- Carries the foot of an arm support's rod on the wearer's belt, and comes off by hand.
- Datum: centre of the rod's 12 mm steel ball; y up the rod, z away from the body.
- The hip band's face passes 35 mm behind the ball and leans 11.5 degrees, lower end outward.
- On the band lies a belt 38 mm wide and 1 mm thick, backed outside by a 2 mm stiffener. Its top edge is 11.3 mm below the datum, along the band.
- Belt and stiffener can arch up to 5 mm off the band, over a width of 36 mm.
- A separate cap closes the ball's outer half at z = 0, with two 2.9 mm tapping screws at x = ±11.5, y = −3.
- Load at the ball: 50 N down, and 25 N across in any direction.
- Release by one finger, about 10 N.
- Sweat and daily handling; 2,000 needed yearly.

Two legs slide down between band and belt, and the arm that holds the ball rests on the stiffener's top edge, so the downward load needs no latch. At 35 mm from the band, 50 N makes 1.75 N m, and 25 N outward at 11.3 mm adds 0.28 N m. Over two legs of 10.5 × 4.4 mm that is 30 MPa. Sideways, the 25 N twists the clip by 0.88 N m, which is 41 N on each leg at 21.5 mm between them. Taken at the belt's middle, 19 mm down, this adds 23 MPa to the 26 MPa from the 50 N. The worst is thus about 49 MPa, half of what damp PA6-GF30 bears.

A tongue between the legs keeps the clip from lifting out. It is 9 mm wide, 3 mm thick and about 39 mm long to its barb. Its 2 mm barb catches the stiffener's full thickness. Lifting it 2 mm strains the root by 1.5 × 3 × 2 / 39² = 0.6% and takes about 10 N. A turned-up tab gives the finger a hold.

Socket, legs and spring come out of one injection mould. The core rises through the gap between the legs to form the tongue's underside, and hollows the arm to walls of about 2 mm. The socket is 12.25 mm, a free fit on the ball. The legs' ends are bevelled at 18 degrees to find the slot.

The part in CadQuery (millimetres):

```python
"""Waist clip. A belt clip: two legs go between belt and hip band, the arm with half of the ball's socket rests on the stiffener's upper edge, and a sprung tongue catches under its lower one.
Lifting the tongue lets the clip and its rod off the belt."""

import math

import cadquery as cq

WALL = 2
BALL_D = 12
SOCKET_D = 12.25
CLIP_TILT = 11.5
CLIP_STAND = 35
CLIP_T = 4.4
CLIP_WIDE = 32
SOCKET_RIM = 3.2
SOCKET_UNDER = -9
SOCKET_SCREW_X = 11.5
SOCKET_SCREW_Y = -3
BELT_TOP, LEG_LONG, LEG_GAP, LEG_LEAD, TONGUE_WIDE, TONGUE_T, BARB = -11.3, 48, 11, 18, 9, 3, 2  # along the face that lies on the hip band
STIFFENER_T = 2
WEB_T = 1
WIDE_WEB = 38
CLIP_SIDE = cq.Plane.named("YZ", (0, 0, -CLIP_STAND)).rotated((0, 0, -CLIP_TILT))  # its x axis runs along the face that lies on the hip band


def socket_outline(inset=0):
    return (
        cq.Sketch()
        .push([(0, (SOCKET_RIM + SOCKET_UNDER) / 2)])
        .rect(CLIP_WIDE - 2 - 2 * inset, SOCKET_RIM - SOCKET_UNDER - 2 * inset)
        .reset()
        .vertices()
        .fillet(3 - inset)
    )


def clip_hollow():
    """The room that the core leaves in the clip's arm."""
    hollow = (
        cq.Workplane("XY", origin=(0, 0, -2.5))
        .placeSketch(socket_outline(WALL))
        .extrude(-CLIP_STAND - 5, taper=-0.6)
        .cut(cq.Workplane("XY").sphere(BALL_D / 2 + WALL))
    )
    for x in (-SOCKET_SCREW_X, SOCKET_SCREW_X):
        hollow = hollow.cut(cq.Solid.makeCone(3, 2.9, 9, cq.Vector(x, SOCKET_SCREW_Y, 0), cq.Vector(0, 0, -1)))
    return hollow


BELT_UNDER = BELT_TOP - WIDE_WEB - 0.8
TONGUE_UNDER = CLIP_T + WEB_T + STIFFENER_T + 0.1


def tongue_underside():
    """From its root past the barb and its lead-in to the tab by which a finger lifts it."""
    barb = CLIP_T + WEB_T + STIFFENER_T - BARB
    return [(BELT_TOP + 3, TONGUE_UNDER), (BELT_UNDER, TONGUE_UNDER), (BELT_UNDER + 0.1, barb), (BELT_UNDER - 1, barb), (BELT_UNDER - 9, TONGUE_UNDER + 3)]


def clip_window():
    """The gap between the legs, through which the core forms the tongue's underside."""
    under = tongue_underside()
    below_tongue = (
        cq.Workplane(CLIP_SIDE)
        .polyline(under + [(under[-1][0] - 8, -1), (under[0][0], -1)])
        .close()
        .extrude(CLIP_WIDE, both=True)
    )
    return (
        cq.Workplane("XY", origin=(0, SOCKET_UNDER - 35, -CLIP_STAND - 5))
        .rect(LEG_GAP, 70)
        .extrude(30, taper=0.6)
        .intersect(below_tongue)
    )


under = tongue_underside()
over = [(under[-1][0] + 0.8, under[-1][1] + TONGUE_T - 0.5), (BELT_UNDER - 1, TONGUE_UNDER + TONGUE_T), (under[0][0], TONGUE_UNDER + TONGUE_T)]

# legs, cut to their thickness and lead-in
leg_height = 7 - BELT_TOP + LEG_LONG
leg_outline = (
    cq.Sketch()
    .push([(0, 7 - leg_height / 2)])
    .rect(CLIP_WIDE, leg_height)
    .reset()
    .vertices()
    .fillet(4)
)
lead_end = CLIP_T - 20 * math.tan(math.radians(LEG_LEAD))
leg_side = (
    cq.Workplane(CLIP_SIDE)
    .polyline([(20, lead_end), (20, CLIP_T), (BELT_UNDER - 3, CLIP_T), (BELT_UNDER - 23, lead_end)])
    .close()
    .extrude(CLIP_WIDE, both=True)
)
legs = (
    cq.Workplane("XY", origin=(0, 0, -10))
    .placeSketch(leg_outline)
    .extrude(-30, taper=-0.6)
    .intersect(leg_side)
)

arm = cq.Workplane("XY").placeSketch(socket_outline()).extrude(-CLIP_STAND - 5, taper=-0.6)
off_hip_band = cq.Workplane(CLIP_SIDE).center(-20, 50).rect(120, 100).extrude(CLIP_WIDE, both=True)
tongue = cq.Workplane(CLIP_SIDE).polyline(over + under).close().extrude(TONGUE_WIDE / 2, both=True)
screw_holes = (
    cq.Workplane("XY", origin=(0, SOCKET_SCREW_Y, 0))
    .rarray(2 * SOCKET_SCREW_X, 1, 2, 1)
    .circle(2.4 / 2)
    .extrude(-8)
)

result = (
    legs.union(arm)
    .intersect(off_hip_band)
    .cut(clip_window())
    .union(tongue)
    .cut(clip_hollow())
    .cut(cq.Workplane("XY").sphere(SOCKET_D / 2))
    .cut(screw_holes)
)
```
